- Needed: 20,000 a year, to protect a servo motor's encoder and carry the outlet of its cable.
- Datum: the mouth's plane and the shaft axis; z runs backward, y up, angles from horizontal seen from behind.
- Rear shield: spigot 53 mm, 4 mm long, sealed to IP65. Outside 60 mm square with cut-back corners.
- M3 threads for this piece start at z −3.5, on a 62 mm circle at 30°, 120°, 210° and 300°. Other screws' heads, 5.6 mm wide, stand 4 mm out of the shield at 60°, 150°, 240° and 330°.
- Inside: a 50 mm bracket at z 8, and an encoder 37 mm across up to z 34.8. The encoder's socket, 10.9 mm wide, reaches 22.5 mm above the axis under the plug.
- Encoder plug, 9.4 x 4.1 mm, enters from above at z 28 and may lie 2.5 mm to either side.
- Cable outlet on top: 32.2 mm wide, z 8.1 to 35.2, with four M2.5 screws at x ±11.8, z 15.5 and 30.5.
- Room ends at z 54.5. About 100 °C.

The cover carries little load, but needs a deep room, a sealed mouth and a level seat. An A380 die casting gives the room, with 0.75° draft outside and 1.5° inside. The mouth, its reliefs, the top seat, the window and the holes are machined.

It is 39.5 mm long. The 2.5 mm end wall starts at z 37, behind the encoder. The room is about 52 mm wide at the bracket and clears it.

Reliefs 4.5 mm deep at the mouth take the shield's screw heads. Notches of the same depth at the rear sink the cover's own heads and washers 0.5 mm below the end face.

The outlet's seat is milled level, 29.2 mm above the axis. Two ribs inside keep its tapped holes blind, since a hole into the room would need its own seal. The plug's window is 15 x 7 mm, so the plug passes at both ends of its sideways travel.

The model, in CadQuery:

```python
"""Encoder cover."""

from math import cos, radians, sin, sqrt, tan
import cadquery as cq

FRAME = 60
AXIS_Z = FRAME / 2
FLAT = 39                       # each side, between the corner grooves
EDGE_R, GROOVE_R = 2, 1
FLANGE_L, HOUSING_L, BAND_T, COVER_L = 11, 81, 3.5, 39.5
HOUSING_AT = FLANGE_L
SHIELD_AT = HOUSING_AT + HOUSING_L
COVER_AT = SHIELD_AT + BAND_T
SCREW_PCD = 62                  # two pinwheels of four M3 screws
TIE_ANGLE, COVER_ANGLE = 60, 30
STOCK = 0.5                     # on the machined faces of the die castings
CAST_DRAFT = 1.5
CORE_DRAFT = 3
CAST_R = 0.8                    # the ribs' edges
LEAD_IN = 0.5
TAP_DRILL = {2.5: 2.05, 3: 2.5, 4: 3.3}
CLEAR = {2.5: 2.9, 3: 3.4}
DRILL_POINT = 140
SPIGOT_D = 53
SPIGOT_L = 4
EDGE_BREAK = 0.3
SIGNAL_AT = 123.5
SIGNAL_WINDOW_L, SIGNAL_WINDOW_W, SIGNAL_WINDOW_R = 15, 7, 2.2  # the plug passes at both ends of its sideways travel
COVER_DRAFT, COVER_EDGE_R, NOTCH_RIM_R = 0.75, 1.2, 0.8
COVER_END_T, COVER_ROOM_D = 2.5, 52.4
HEAD_ROOM_W, HEAD_ROOM_DEPTH = 6.4, 4.5                         # for the heads of both pinwheels
RIB_W, RIB_H, RIB_IN, RIB_UP, RIB_FROM = 8, 6, 8.8, 21, 11.5    # two ribs keep the outlet's holes blind
OUTLET_TAP, OUTLET_DRILL = 5.2, 6
OUTLET_AT, OUTLET_SEAT_Z = 114, 59.2
OUTLET_W = 31.4
OUTLET_REAR = -16.3
OUTLET_FRONT = 10
OUTLET_SCREW_X = 11.8
OUTLET_SCREW_YS = (-12, 3)


def polar(radius, angle):
    return radius * cos(radians(angle)), radius * sin(radians(angle))


def pinwheel(angle, radius=SCREW_PCD / 2):
    return [polar(radius, angle + 90 * k) for k in range(4)]


def rounded_rect(width, height, radius):
    return cq.Sketch().rect(width, height).vertices().fillet(radius)


def turned(points):
    """A round solid from its (radius, z) half section."""
    return cq.Workplane("XZ").polyline(points).close().revolve(360, (0, 0, 0), (0, 1, 0))


def body_section():
    """The section of the whole body: a square with a groove along each corner."""
    side, wall = FRAME / 2, FLAT / 2
    floor = side * sqrt(2) - wall
    quarter = [(side, wall), (floor, wall), (wall, floor), (wall, side)]
    corners = [(x * c - y * s, x * s + y * c) for c, s in ((1, 0), (0, 1), (-1, 0), (0, -1)) for x, y in quarter]
    return (
        cq.Sketch()
        .polygon(corners + corners[:1])
        .vertices("not (>X or <X or >Y or <Y)")
        .fillet(GROOVE_R)
        .reset()
        .vertices(">X or <X or >Y or <Y")
        .fillet(EDGE_R)
    )


def thread_bore(size, tapped, drilled):
    """A blind tapped hole that goes down from z = 0."""
    core = TAP_DRILL[size] / 2
    point = core / tan(radians(DRILL_POINT / 2))
    return turned([(0, 0), (size / 2, 0), (size / 2, -tapped), (core, -tapped), (core, -drilled), (0, -drilled - point)])


OUTLET_SCREWS = [(side * OUTLET_SCREW_X, y) for y in OUTLET_SCREW_YS for side in (-1, 1)]
SEAT_W, SEAT_REAR, SEAT_FRONT, SEAT_R = OUTLET_W + 1.4, OUTLET_REAR - 0.7, OUTLET_FRONT + 0.7, 2.2
COVER_SEAT_L = SPIGOT_L + 1


def head_rooms(angle, z):
    """Room for the four heads of a pinwheel, open to the flat and to the groove."""
    offsets = pinwheel(45, HEAD_ROOM_W / sqrt(2))
    centres = [(x + dx, y + dy) for (x, y), (dx, dy) in zip(pinwheel(angle), offsets)]
    return (
        cq.Workplane("XY", origin=(0, 0, z))
        .pushPoints(centres)
        .placeSketch(rounded_rect(2 * HEAD_ROOM_W, 2 * HEAD_ROOM_W, HEAD_ROOM_W / 2))
    )


def cover_casting():
    floor = COVER_L - COVER_END_T
    # notches for the cover screws, with rounded rims
    notches = (
        head_rooms(COVER_ANGLE, COVER_L - HEAD_ROOM_DEPTH)
        .extrude(HEAD_ROOM_DEPTH + 0.5, taper=-CORE_DRAFT)
        .union(cq.Workplane("XY", origin=(0, 0, COVER_L)).circle(FRAME).extrude(1))
        .faces("|Z")
        .faces("<Z[1]")
        .edges()
        .filter(lambda e: e.Length() < FRAME)
        .fillet(NOTCH_RIM_R)
    )
    core = (
        cq.Workplane("XY", origin=(0, 0, -STOCK))
        .circle(COVER_ROOM_D / 2)
        .extrude(floor + STOCK, taper=CAST_DRAFT)
        .faces(">Z")
        .edges()
        .fillet(2)
    )
    ribs = (
        cq.Workplane("XY", origin=(0, RIB_UP + RIB_H / 2, RIB_FROM))
        .rarray(2 * RIB_IN + RIB_W, 1, 2, 1)
        .placeSketch(rounded_rect(RIB_W, RIB_H, CAST_R))
        .extrude(floor - RIB_FROM, taper=-CAST_DRAFT)
    )
    return (
        cq.Workplane("XY", origin=(0, 0, -STOCK))
        .placeSketch(body_section())
        .extrude(COVER_L + STOCK, taper=COVER_DRAFT)
        .faces(">Z")
        .edges()
        .fillet(COVER_EDGE_R)
        .cut(core)
        .union(ribs)
        .cut(notches)
    )


def make_encoder_cover():
    seat = SPIGOT_D / 2
    seat_y = OUTLET_SEAT_Z - AXIS_Z
    top = cq.Plane(origin=(0, seat_y, OUTLET_AT - COVER_AT), xDir=(1, 0, 0), normal=(0, 1, 0))

    # turned: the mouth and the seat for the shield's spigot
    mouth = turned([(0, -1), (FRAME, -1), (FRAME, 0), (seat + LEAD_IN, 0), (seat, 2 * LEAD_IN), (seat, COVER_SEAT_L), (0, COVER_SEAT_L)])
    cover = cover_casting().cut(mouth)

    # reliefs for the heads of the tie screws
    cover = cover.cut(head_rooms(TIE_ANGLE, 0).extrude(HEAD_ROOM_DEPTH))
    cover = (
        cover.faces(">Z")
        .workplane(origin=(0, 0, COVER_L))
        .pushPoints(pinwheel(COVER_ANGLE))
        .hole(CLEAR[3])
    )

    # level seat for the outlet, its tapped holes and the window for the encoder's plug
    outlet_seat = (
        cq.Workplane(top)
        .pushPoints([(0, (SEAT_REAR + SEAT_FRONT) / 2)])
        .placeSketch(rounded_rect(SEAT_W, SEAT_FRONT - SEAT_REAR, SEAT_R))
        .extrude(1)
    )
    bore = thread_bore(2.5, OUTLET_TAP, OUTLET_DRILL).val()
    tapped = cq.Workplane(top).pushPoints(OUTLET_SCREWS).eachpoint(lambda loc: bore.moved(loc), True)
    window = (
        cq.Workplane(top)
        .pushPoints([(0, OUTLET_AT - SIGNAL_AT)])
        .placeSketch(rounded_rect(SIGNAL_WINDOW_L, SIGNAL_WINDOW_W, SIGNAL_WINDOW_R))
        .extrude(-FRAME / 4)
    )
    window_z = SIGNAL_AT - COVER_AT
    rim = cq.selectors.BoxSelector(
        (-SIGNAL_WINDOW_L / 2 - 1, seat_y - 0.1, window_z - SIGNAL_WINDOW_W / 2 - 1),
        (SIGNAL_WINDOW_L / 2 + 1, seat_y + 0.1, window_z + SIGNAL_WINDOW_W / 2 + 1),
    )
    return cover.cut(outlet_seat).cut(tapped).cut(window).edges(rim).chamfer(EDGE_BREAK)


result = make_encoder_cover()
```
